Needed: the large gear that turns the rear axle of a child's robot car, 40,000 a year at two per car. Datum: the axle's centre, midway between two plywood side plates.

- Axle: 2 mm steel, knurled to 2.12 mm over 7 mm near the datum, plain elsewhere between the plates. The factory presses the gear on.
- Side plates: inner faces 20.3 mm apart. The axle runs in them and the gear must stay in line with its worm.
- Inner collar: pressed on the axle's inner end, beyond the side plate nearer the car's middle and 0.25 mm clear of it. It stops the axle from moving further outward.
- Worm: nylon, single right-hand thread, lead 1.57 mm, pitch diameter 6, running square to the axle 15.62 above it. Its groove is already widened by 0.08 mm.
- Reduction: 50 to 1.
- Torque: 20 mN m at most.
- Floor: 15 mm below the axle.
- Rooms may be damp, and the mesh must not tighten.

A single-start worm and 50:1 give 50 teeth, and the 1.57 mm lead gives module 0.5. That makes the gear 26 mm across, 2 mm clear of the floor. Acetal is chosen because it hardly takes up water, so the teeth don't swell into the worm. Each tooth is also thinned by 0.08 mm.

The peak tooth force is 20 / 12.5 = 1.6 N. Spread over a 3 mm face, it bends the tooth's root with about 4 MPa even from the tip, so the teeth can stay straight, which lets the mould open without turning. Behind them a 1.4 mm web keeps the section thin and even.

The boss does the locating together with the inner collar. It is 19.3 mm long in a 20.3 mm gap, so it stops the gear after 0.5 mm inward, and the collar stops it after 0.25 mm outward. That keeps the teeth under the worm without separate spacers. The gear is pressed on with its gate facing outward, where the collar always leaves 0.5 - 0.25 = 0.25 mm for the stub of the moulding's sprue; the stub must be shorter than that. At the inner end it would rub on the plate. The bore grips only over the middle 7.4 mm, at 1.96 mm, and opens towards both ends to stay clear of the plain axle.

The model, in CadQuery:

```python
"""Worm wheel, centred on the datum, with the axle along z and +x pointing up to the worm. Involute teeth, the first on +x."""

from math import acos, cos, pi, radians, sin, tan
import cadquery as cq

PRESS_BORE = 1.96  # in mouldings, on straight knurls that stand out to 2.12
BORE_LEAD = 0.3
BOSS_PLAY = 0.5  # at each end of a boss that is gated on its face: room for the sprue's stub
BOSS_D, BOSS_R = 5, 0.6  # the boss, and the fillet at its foot
DRAFT = tan(radians(1))
MOTOR_D = 20.1
MOTOR_PLAY = 0.2
MODULE, PRESSURE_ANGLE = 0.5, radians(20)
TEETH = 50
LEAD = pi * MODULE
BACKLASH = 0.08  # off the thread and off each tooth
GEAR_W, GEAR_WEB, GEAR_RIM_D, GEAR_SEAT_L = 3, 1.4, 21, 8
FRAME_GAP = MOTOR_D + MOTOR_PLAY
GEAR_BOSS_L = FRAME_GAP - 2 * BOSS_PLAY  # with the inner collar it keeps the worm wheel under the worm


def press_bore(low, high, d=PRESS_BORE):
    """The half section of a bore that grips a shaft, with a lead-in at each end, from the top down."""
    r = d / 2
    return [(r + BORE_LEAD, high), (r, high - BORE_LEAD), (r, low + BORE_LEAD), (r + BORE_LEAD, low)]


pitch_r = MODULE * TEETH / 2
radii = (pitch_r - 1.25 * MODULE, pitch_r, pitch_r + MODULE)
involute = lambda r: tan(a := acos(pitch_r * cos(PRESSURE_ANGLE) / r)) - a
half = lambda r: (LEAD / 2 - BACKLASH) / (2 * pitch_r) + involute(pitch_r) - involute(r)
polar = lambda r, angle: (r * cos(angle), r * sin(angle))
web, rim, seat, end, r = GEAR_WEB / 2, GEAR_W / 2, GEAR_SEAT_L / 2, GEAR_BOSS_L / 2, BOSS_D / 2

gear = cq.Workplane("XY").moveTo(*polar(radii[0], -half(radii[0])))
for k in range(TEETH):
    at, step = 2 * pi * k / TEETH, 2 * pi / TEETH
    rising, falling = ([polar(q, at + way * half(q)) for q in radii] for way in (-1, 1))
    gear = (
        gear.threePointArc(rising[1], rising[2])
        .threePointArc(polar(radii[2], at), falling[2])
        .threePointArc(falling[1], falling[0])
        .threePointArc(polar(radii[0], at + step / 2), polar(radii[0], at + step - half(radii[0])))
    )
gear = gear.close().moveTo(0, 0).circle(GEAR_RIM_D / 2).extrude(rim, both=True)

tip = r - DRAFT * (end - web)
mouth = PRESS_BORE / 2 + BORE_LEAD + DRAFT * (end - seat)  # the bore grips in the middle, and is clear of the axle at both ends
side = [(GEAR_RIM_D / 2 + web, web), (r, web), (tip, end), (mouth, end)]
outline = [*side, *press_bore(-seat, seat), *[(x, -z) for x, z in reversed(side)]]
section = cq.Sketch().polygon([*outline, outline[0]]).vertices(">>X[-2]").fillet(BOSS_R)
hub = cq.Workplane("XZ").placeSketch(section).revolve(360, (0, 0), (0, 1))

result = gear.union(hub)
```
